Where a hard-chromed beam leaves the hull of a tracked mower, it needs a replaceable bearing. The beam is 69.8 mm in diameter and moves 250 mm at 50 mm/s, a few times an hour.

The bearing sits in the mouth of a steel sleeve: bore 80.2 mm, outside 100 mm. Take the sleeve's end face as datum. It has three M6 threads on a 90 mm circle. A rubber wiper and a steel ring, both 106 mm outside, are clamped over the bearing by the same screws. Grease reaches it from inside the sleeve.

The beam presses on the bearing with up to 47 kN, and tilts slightly under load. Temperatures run from −10 to 50 °C, with mud outside. Yearly need: 600. It must come out without removing the sleeve.

Slow, greased sliding on chrome suits acetal, which does not rust and will not score the beam. At this volume the bush is turned from bar.

It reaches 70 mm into the sleeve and has a 6 mm flange. The flange has no steel round it, so only the 70 mm in the sleeve carries the load. The mean pressure is 47,000 / (70 × 69.8) = 9.6 MPa. The edges see more when the beam tilts, and they are chamfered.

The bore is 70.6 mm, 0.8 mm over the beam. The outside is 79.8 mm, 0.4 mm under the sleeve's bore. Warming by 30 K makes the outside grow by about 0.26 mm, so it stays free in the sleeve and can be drawn out.

The flange is 106 mm across to match wiper and ring, with three 6.6 mm holes on the 90 mm circle. The steel ring spreads the screw force over the plastic.

CAD program (FreeCAD, mm):

```python
"""Slide bush."""

import math
import FreeCAD as App
import Part
from FreeCAD import Vector

CLEAR = {3: 3.2, 4: 4.5, 6: 6.6, 8: 9, 10: 11, 12: 13.5, 16: 17.5}  # clearance holes
BEAM_TUBE = 70
SLEEVE_D = 100
SLEEVE_WALL = 10
BEAM_D, SLEEVE_BORE = BEAM_TUBE - 0.2, SLEEVE_D - 2 * SLEEVE_WALL + 0.2  # as ground, and as honed
BUSH_BOLTS = (3, 90)
BUSH_FLANGE = 6
BUSH_D = 106


def polar(r, angle):
    return r * math.cos(math.radians(angle)), r * math.sin(math.radians(angle))


def bolt_circle(count, diameter):
    return [polar(diameter / 2, 360 * k / count) for k in range(count)]


def turning(corners):
    """The half section (radius, z) of a round piece."""
    points = [Vector(r, 0, z) for r, z in corners]
    return Part.Face(Part.makePolygon(points + points[:1]))


bore, outside = BEAM_D / 2 + 0.4, SLEEVE_BORE / 2 - 0.2
section = turning([
    (bore, -70 + 0.8),
    (bore + 0.8, -70),
    (outside - 1, -70),
    (outside, -70 + 1),
    (outside, 0),
    (BUSH_D / 2, 0),
    (BUSH_D / 2, BUSH_FLANGE - 0.5),
    (BUSH_D / 2 - 0.5, BUSH_FLANGE),
    (bore + 0.8, BUSH_FLANGE),
    (bore, BUSH_FLANGE - 0.8),
])
bush = section.revolve(Vector(0, 0, 0), Vector(0, 0, 1), 360)
holes = [Part.makeCylinder(CLEAR[6] / 2, BUSH_FLANGE, Vector(x, y, 0)) for x, y in bolt_circle(*BUSH_BOLTS)]
bush = bush.cut(holes)

result = bush
Part.show(result)
```
